In a welding positioner's head, a ball bearing of 15 x 32 x 9 mm supports the shaft of a small gear, and this piece holds it on a 4 mm steel plate. Taking the plate's upper face as zero, the bearing's top is at 16 mm, where a cover plate with a 28 mm hole lies over it; nothing may stick out below the plate. The shaft passes through with a 19 mm collar. The bearing's centre must be 92 mm from the main spindle, whose sleeve is 118 mm across, and it carries up to 1.1 kN sideways. 400 are needed each year.

Gear centres decide how this is made. A boss finished before welding would move with the heat, so it is turned from S355 with stock in the seat and on top. Both are cut on the welded head, measured from the main spindle's seat.

A 36 mm spigot, 4 mm long, centres it in the plate and ends flush below. Above the plate it is 46 mm across, which gives a 5 mm ledge to stand on and an outer edge for the weld. The main sleeve is still 10 mm away.

The bearing's seat is 32 mm in diameter and 9 mm deep, so its top is level with the boss and the cover plate traps the outer ring. Under it the bore narrows to 28 mm: a 2 mm shoulder for that ring, with 4.5 mm free round the shaft's collar. The wall at the seat is 7 mm.

The part in CadQuery (millimetres):

```python
"""Pinion boss, as finished on the welded head. The plate's upper face, the brief's zero, is at z = 46 here."""

import cadquery as cq

CHAMFER = 0.5  # on the seat's mouth, the spigot's end and the outer top edge
HEAD_TOP = 46
HEAD_T = 4
SLEEVE_TOP = 62
BOSS_D, BOSS_SPIGOT, BOSS_BORE = 46, 36, 28
SMALL_BEARING = (15, 32, 9)  # ISO 15, 6002

spigot = (
    cq.Workplane("XY", origin=(0, 0, HEAD_TOP - HEAD_T))
    .circle(BOSS_SPIGOT / 2)
    .extrude(HEAD_T)
    .faces("<Z")
    .edges()
    .chamfer(CHAMFER)
)

boss = (
    cq.Workplane("XY", origin=(0, 0, HEAD_TOP))
    .circle(BOSS_D / 2)
    .extrude(SLEEVE_TOP - HEAD_TOP)
    .union(spigot)
    .faces(">Z")
    .workplane(origin=(0, 0, SLEEVE_TOP))
    .cboreHole(BOSS_BORE, SMALL_BEARING[1], SMALL_BEARING[2])
    .faces(">Z")
    .edges()
    .chamfer(CHAMFER)
)

result = boss
```
